- Floor of a drive cage in a rack recorder; four drive trays slide on it. 20,000 a year.
- Datum: top face; x from the middle, y back from the product's front.
- Trays run on their side walls, within 3 mm of the lines x = -216, -108, 0, 108, 216. Dividers 0.8 thick stand on these lines, with 6 mm tabs at y 29.5, 95, 168.
- Supports below, 4.2 diameter, pressed into this sheet flush with its top face: (±108, 40), (±108, 155), (0, 64), (0, 131), (±201, 40), (±201, 155).
- A reset board hangs below at x 178 to 214, y 3 to 21, on 4.2 posts, pressed in likewise, at (184, 14), (208, 14). Its 1.2 lead rises past the floor's edge near (217, 48).
- Backplane face at y 183: M3 screws 6 up, 46 and 102 right of each bay's left line. Its sockets fill 53.7 to 95.6.
- Trays stop at y 182. There a 24 x 8 foam pad, centred 28 right of the line and 6.4 up, bears 25 N.
- Chassis walls at x ±218.45; thread collars reach in to ±217.1 at y 17 and 42.
- Cooling air comes from below. Load: 5.6 kg, with 5 g knocks.

This is a flat sheet with much to locate, so I stamp it from 1.0 mm galvanised steel and fold its edges. Slots of 1.0 x 6.1 take the dividers' tabs, which are staked.

Eight tabs fold up at the rear, 10.5 above the top face, one on each side of every socket. The left one of each pair is 38 wide, because it also carries the foam pad; the right one is 12. Their front faces at 182 stop the trays and their rear faces at 183 carry the backplane. M3 threads sit in drawn collars, which give 2.1 mm of thread where the sheet alone has 1.0.

Two windows of 46 x 68 per bay let the air rise, well inside the trays' running lines. A front flange, 5.3 deep, stiffens the edge between supports; it ends at x 176 to clear the reset board. Notches in the side edges pass the chassis's collars and the reset board's lead.

The model, in CadQuery:

```python
"""Deck. z = 0 is the sheet's underside, so the top face, the brief's datum, lies at z = 1.

In the tables, row 0 is this floor and row 1 the shelf above it.
"""

import math

import cadquery as cq

W = 442
T = 1.2  # the chassis's sheet; this part's is DECK_T
SKIN_X = W / 2 - T  # inner faces of the product's outer cover; the chassis walls stand just inside them
WALL_X = SKIN_X - 0.15
PITCH = 108
ROW = 37.4
ROWS = [(-216, 10.6, 4), (-183.5, 10.6 + ROW, 3)]
LINES = [[x + k * PITCH for k in range(n + 1)] for x, z, n in ROWS]
DECK_T = 1
DECK_R = 0.8
DIVIDER_T = 0.8
CAGE_FRONT = T + 1
STOP_Y = 182  # the decks' tabs stop the trays here, and carry the backplane
CAGE_REAR = STOP_Y - DECK_R
TAB_H, TAB_HOLE, BAY_TABS = 10.5, 6, [(14, 52, 46), (96, 108, 102)]  # a tab on each side of a bay's socket: its two edges and its screw
TABS = [[[x + v for v in tab] for x in lines[:-1] for tab in BAY_TABS] for lines in LINES]
TABS[1] += [[x - 6, x + 6, x] for x in (-208, 208)]
APRONS = [(LINES[0][0], 176, 5.3), (-190, LINES[0][-1], 7.5)]  # the flange that stiffens a deck's front edge: its two ends and its depth
DECK_WINDOW_X, DECK_WINDOW, DECK_WINDOW_YS, COLLAR_GAPS = 45, (46, 68), (46, 134), [(0, 22.5), (36.5, 52)]
STAKES = (29.5, 95, 168)
STAKE_W = 6
BEAD_YS = (40, 64, 131, 155)
BEADS = [(x, y) for x in (-PITCH, PITCH) for y in BEAD_YS[::3]] + [(0, y) for y in BEAD_YS[1:3]]
FEET = BEADS + [(x, y) for x in (-201, 201) for y in BEAD_YS[::3]]
RESET_POSTS = [(184, 14), (208, 14)]
STANDOFF_D = 4.2
COLLAR_H = {3: 1.1, 4: 1.3}
BACK_Y = STOP_Y + DECK_T


def block(xs, ys, zs):
    return (
        cq.Workplane("XY", origin=(sum(xs) / 2, sum(ys) / 2, sum(zs) / 2))
        .box(abs(xs[1] - xs[0]), abs(ys[1] - ys[0]), abs(zs[1] - zs[0]))
    )


def flange(edge, out, rise, length, height, t, r):
    """A square bend and its leg, from the middle of a web's outer edge."""
    normal = cq.Vector(*out).cross(cq.Vector(*rise))
    s = math.sqrt(0.5)
    return (
        cq.Workplane(cq.Plane(origin=edge, xDir=out, normal=normal))
        .moveTo(0, 0)
        .threePointArc(((r + t) * s, (r + t) * (1 - s)), (r + t, r + t))
        .lineTo(r + t, height)
        .lineTo(r, height)
        .lineTo(r, r + t)
        .threePointArc((r * s, r + t - r * s), (0, t))
        .close()
        .extrude(length / 2, both=True)
    )


row = 0
posts = FEET + RESET_POSTS

half, start, (left, right, depth) = WALL_X - T - 0.4, CAGE_FRONT + DECK_T + DECK_R, APRONS[row]
sheet = block((-half, half), (start, CAGE_REAR), (0, DECK_T))
for hand in (-1, 1):
    for ys in COLLAR_GAPS:  # these pass the chassis's collars and the reset board's lead
        sheet = sheet.cut(block((hand * LINES[0][-1], hand * (half + 1)), ys, (-1, DECK_T + 1)))

sheet = sheet.union(
    flange(((left + right) / 2, start, DECK_T), (0, -1, 0), (0, 0, -1), right - left, depth, DECK_T, DECK_R)
)
for left, right, _ in TABS[row]:
    sheet = sheet.union(
        flange(((left + right) / 2, CAGE_REAR, 0), (0, 1, 0), (0, 0, 1), right - left, DECK_T + TAB_H, DECK_T, DECK_R)
    )

# Drawn and tapped collars behind the faces that the screws meet.
thread = 3
screws = [(x, DECK_T + TAB_HOLE) for _, _, x in TABS[row]]
collars = (
    cq.Workplane("XZ", origin=(0, STOP_Y, 0))
    .pushPoints(screws)
    .circle((thread + DECK_T) / 2)
    .extrude(COLLAR_H[thread])
)
bores = cq.Workplane("XZ", origin=(0, BACK_Y, 0)).pushPoints(screws).circle(thread / 2).extrude(3, both=True)
sheet = sheet.union(collars).cut(bores)

stake_slots = (
    cq.Workplane("XY")
    .pushPoints([(x, y) for x in LINES[row] for y in STAKES])
    .rect(DIVIDER_T + 0.2, STAKE_W + 0.1)
    .extrude(2 * DECK_T, both=True)
)
post_holes = cq.Workplane("XY").pushPoints(posts).circle(STANDOFF_D / 2).extrude(2 * DECK_T, both=True)
windows = (
    cq.Workplane("XY")
    .pushPoints([(x + DECK_WINDOW_X, y) for x in LINES[row][:-1] for y in DECK_WINDOW_YS])
    .rect(*DECK_WINDOW)
    .extrude(2 * DECK_T, both=True)
    .edges("|Z")
    .fillet(4)
)

result = sheet.cut(stake_slots).cut(post_holes).cut(windows)
```
